The door of a wafer pod has two cams, each turned 90° by a key. A spring on each must push its cam to the nearer end of travel, so that the door is never left half latched. Positions are x, y in mm from the cam's axis; heights are from the door's floor.

- A fixed post stands at (−56, 0). A pin on the cam swings from (−12.7, 12.7) through (−18, 0) to (−12.7, −12.7). Both are about 4 mm across and free to turn in the spring.
- The cam's disc reaches height 7, and a cover lies at 18.3.
- A boss 9 mm across stands at (−38, −22).
- Two sprung fingers on the cam meet pins on the door's floor 9° before either end, and must ride over them. That takes about 0.07 N m, even without friction.
- The key has 1.7 N m for the whole latch; take at most 0.1 N m of it.
- The spring rests at either end for long periods, also while drying at 70 °C.
- Metal and grease are barred, since they contaminate wafers.
- 100,000 a year are needed.

From post to pin is 45.1 mm at both ends of travel, but 38 mm midway. A spring that pushes the two apart therefore drives the cam away from the middle, either way. With metal barred, I mould it in PEEK, which keeps its spring at 70 °C and turns on its pins without grease.

It is a half-round bow, 9 mm high and 1.6 mm thick, thinning to 1.4 mm at its top edge, with an eye at each end. The eyes are 47.1 mm apart when free, so the bow is shortened by 2 mm at rest and 9.1 mm midway. The strain midway is 9.1 × 1.6 / (π × 23.6²) = 0.8%, or about 33 MPa at 4 GPa. At rest it is under a quarter of that, which limits creep.

The force midway is about 4.4 N. Even on the full 18 mm crank that would be only 0.08 N m.

With the fingers' pins in place, as they now are, the cam stops up to 9° short of its ends. Where the fingers meet them, the spring gives 2.1 N on a lever of 13.9 mm, or 0.03 N m, against the 0.07 N m needed. A stiffer spring is no sure cure: within the key's 0.1 N m it would have at most 0.03 N m to spare for the fingers' friction. I therefore ask the door's designer to leave out of its floor all four pins at each cam, eight in the door. The fingers can stay on the cam, as they then meet nothing. Only then does the spring push the cam on to either end and hold it there alone, with 1 N on 15.8 mm, or 0.015 N m.

The bow curves away from the boss, which it would otherwise sweep through. A bush below the post's eye stands on the floor and holds the bow 0.2 mm above the cam.

The model, in build123d:

```python
"""Latch spring. A bow from the post (the origin) to the cam's crank, a little longer than their distance.
z = 0 is the bow's underside, 7.2 above the door's floor."""

from math import cos, dist, radians, sin, tan
from build123d import *

DRAFT, PIN_DRAFT = 0.7, 0.55
PLATE = 3  # thickness of the door's floor and of the cam's disc
PLAY = 0.2
KEY_TURN = 90
CAM_Z = 7  # underside of the cam's disc, from the door's back face, which is 3 below its floor
ARM_Z = CAM_Z + PLATE + PLAY
POST_D = 4
CRANK, SPRING_POST, SPRING_T, SPRING_H, PRELOAD = 18, 56, 1.6, 9, 1
CRANK_AT = (-CRANK * cos(radians(KEY_TURN / 2)), CRANK * sin(radians(KEY_TURN / 2)))
SPRING_SPAN = dist(CRANK_AT, (-SPRING_POST, 0))
CUT = Mode.SUBTRACT


def peg(plane, d, length, draft=DRAFT):
    """A round boss or core, d across at the plane, thinning along its normal."""
    return Solid.make_cone(d / 2, d / 2 - length * tan(radians(draft)), length, plane) if draft else Solid.make_cylinder(d / 2, length, plane)


def level(x, y, z, way=1):
    return Plane((x, y, z), x_dir=(1, 0, 0), z_dir=(0, 0, way))


span, eye = SPRING_SPAN + 2 * PRELOAD, POST_D + PLAY
middle = level(SPRING_SPAN / 2, 0, 0)
with BuildPart() as part:
    add(peg(middle, span + SPRING_T, SPRING_H))
    add(peg(middle, span - SPRING_T, SPRING_H, -DRAFT), mode=CUT)
    split(bisect_by=Plane.XZ, keep=Keep.BOTTOM)
    ends, bush = (-PRELOAD, SPRING_SPAN + PRELOAD), ARM_Z - PLATE
    add([peg(level(x, 0, 0), eye + 3.4, SPRING_H + 1.6) for x in ends])
    add(peg(level(ends[0], 0, 0, -1), eye + 3.4, bush))
    add([peg(level(x, 0, 0, way), eye, SPRING_H + 1.6, -PIN_DRAFT) for x in ends for way in (1, -1)], mode=CUT)

result = part.part
```
